- Padding for the U-shaped loop in which a user's knee rests on an exercise machine.
- The loop is 25 mm steel tube. Its two legs are 160 mm apart between centres and join in a half circle of 80 mm radius.
- Datum: the carriage's midline. The half circle's centre is 103 mm out, and a plastic cover ends 46 mm out.
- Load: up to 700 N from one knee, through bare skin or thin clothing.
- A knee must fit inside the U, with at least 80 mm between the pads.
- The pad must not creep or turn on the tube.
- The shop cannot draw straight sleeving round a bend.
- Sweat, and wiping with a damp cloth.
- 60,000 a year, two for each machine.

Straight foam sleeving is ruled out, so the pad is moulded as a finished U. The mould parts at the middle plane of the U, where the round section releases freely.

The outside is 69 mm. That puts 22 mm of foam over the tube to spread a kneeling load, and leaves 160 - 69 = 91 mm between the pads for the knee.

A closed bore of 22 mm would stretch by about 14% on the 25 mm tube and grip it without glue. But such a pad could only go on over one end of the tube and round the half circle, and the shop cannot draw even straight sleeving round a bend. So the pad is slit along its whole underside, away from the knee, through to the bore. The slit lets it off the mould's U-shaped core and lets it be pressed onto the tube from above. A slit pad cannot grip by its stretch, so the bore is 25 mm, the tube's own size. Contact adhesive holds the pad to the tube and shuts the slit. A worn pad can be cut off and replaced.

The slit is 1 mm wide. It is formed by a fin on which the core stands in the mould, and core and fin lift out with the pad. Shutting the slit stretches the foam round the bore by only 1 / (3.14 x 25) = 1.3%.

The pad follows the half circle and 56.5 mm of each leg. It starts 46.5 mm from the midline, half a millimetre outside the cover at the tube's height, so no bare steel shows. The cover's sides lean out by 1.5 degrees toward the bottom, so the pad's lower part presses on the plastic by about 0.3 mm, which the soft foam takes up.

The part in OpenSCAD (millimetres):

```openscad
// Knee foam.

$fn = 192;

FOAM_BORE = 25;  // the tube's own size; contact adhesive holds the pad
SLIT_W = 1;  // drawn as moulded; the adhesive shuts it
LOOP_X = 80;
LOOP_Y = 103;
KNEE_FOAM_D = 69;
COVER_HALF = 46;
FOAM_START = COVER_HALF + 0.5;

// Sweeps a section, symmetric about its y axis, along the loop from y = start.
module loop_sweep(start) {
    translate([0, LOOP_Y, 0]) {
        rotate_extrude(angle = 180)
            translate([LOOP_X, 0])
                children();

        for (side = [0, 1])
            mirror([side, 0, 0])
                rotate([90, 0, 0])
                    linear_extrude(height = LOOP_Y - start)
                        translate([LOOP_X, 0])
                            children();
    }
}

// The slit along the underside, from the bore out.
module slit_section() {
    translate([-SLIT_W / 2, -KNEE_FOAM_D])
        square([SLIT_W, KNEE_FOAM_D]);
}

module knee_foam() {
    loop_sweep(FOAM_START)
        difference() {
            circle(d = KNEE_FOAM_D);
            circle(d = FOAM_BORE);
            slit_section();
        }
}

knee_foam();
```
